Safety scanners stand low on the corners of a driverless truck, where feet and dropped goods find them. Each needs a roof.
- Wall behind the scanner: flat steel with two M6 threads, 146 above the floor and 40 apart, centred on the scanner. A cable hole in it reaches up to 110. On one side the wall is flat only to 33 from the scanner's middle, then bends away with a radius of 32.
- Scanner: 60 square, its middle 55 out from the wall, its top 170 above the floor. It looks out level over 270°, so nothing may stand beside or in front of it.
- Load: 300 N down on the outer edge.
- People walk past: no sharp corners.
- Stay within 105 of the wall and below 200.
- Two on each truck, 600 a year.

A roof and a back are all that the scanner's view allows, so the guard is an L of 4 mm S235, laser-cut and bent once. Side cheeks would stiffen it but would blind the scanner.

The roof's underside is 180 above the floor, 10 clear of the scanner. It is 100 wide and reaches 92 from the wall, which covers the scanner by 20 on each side and 7 in front.

With 300 N at the edge, the bend sees 300 × 88 = 26,400 N mm on a section of 100 × 4: 99 MPa, under half of the steel's yield. A heavy person standing on the edge would bend it, and it is then cheap to replace.

The outer corners are rounded to 25 for passing legs. The back runs down to 128, above the cable hole, and has two 6.6 holes for the screws. On one side its last 17 reach past the flat of the wall and stand up to 5 off it, where a square lower corner would catch a hand or a trouser leg. Both lower corners are therefore rounded to 10, so that one guard serves either side.

The model, in CadQuery:

```python
"""Scanner guard."""

import cadquery as cq

GUARD_T, GUARD_W, GUARD_OUT, GUARD_Z, GUARD_BOLT = 4, 100, 92, (128, 184), (40, 146)
CLEAR = {3: 3.4, 4: 4.5, 5: 5.5, 6: 6.6, 8: 9, 10: 11, 12: 13.5, 16: 17.5}  # ISO 273
SIDES = (-1, 1)
SIDE_VIEW = "XZ"  # sketch in x and z

low, top = GUARD_Z
bend = 2 * GUARD_T  # outer radius; the inner one is GUARD_T

part = (
    cq.Workplane(SIDE_VIEW)
    .moveTo(GUARD_OUT, top)
    .lineTo(bend, top)
    .tangentArcPoint((0, top - bend), relative=False)
    .lineTo(0, low)
    .lineTo(GUARD_T, low)
    .lineTo(GUARD_T, top - bend)
    .tangentArcPoint((bend, top - GUARD_T), relative=False)
    .lineTo(GUARD_OUT, top - GUARD_T)
    .close()
    .extrude(GUARD_W / 2, both=True)
)
part = part.edges("|Z and >X").fillet(25)
part = part.edges("|X and <Z").fillet(10)  # the back's lower corners, of which one stands off the wall

holes = (
    cq.Workplane("YZ")
    .pushPoints([(s * GUARD_BOLT[0] / 2, GUARD_BOLT[1]) for s in SIDES])
    .circle(CLEAR[6] / 2)
    .extrude(GUARD_T)
)

result = part.cut(holes)
```
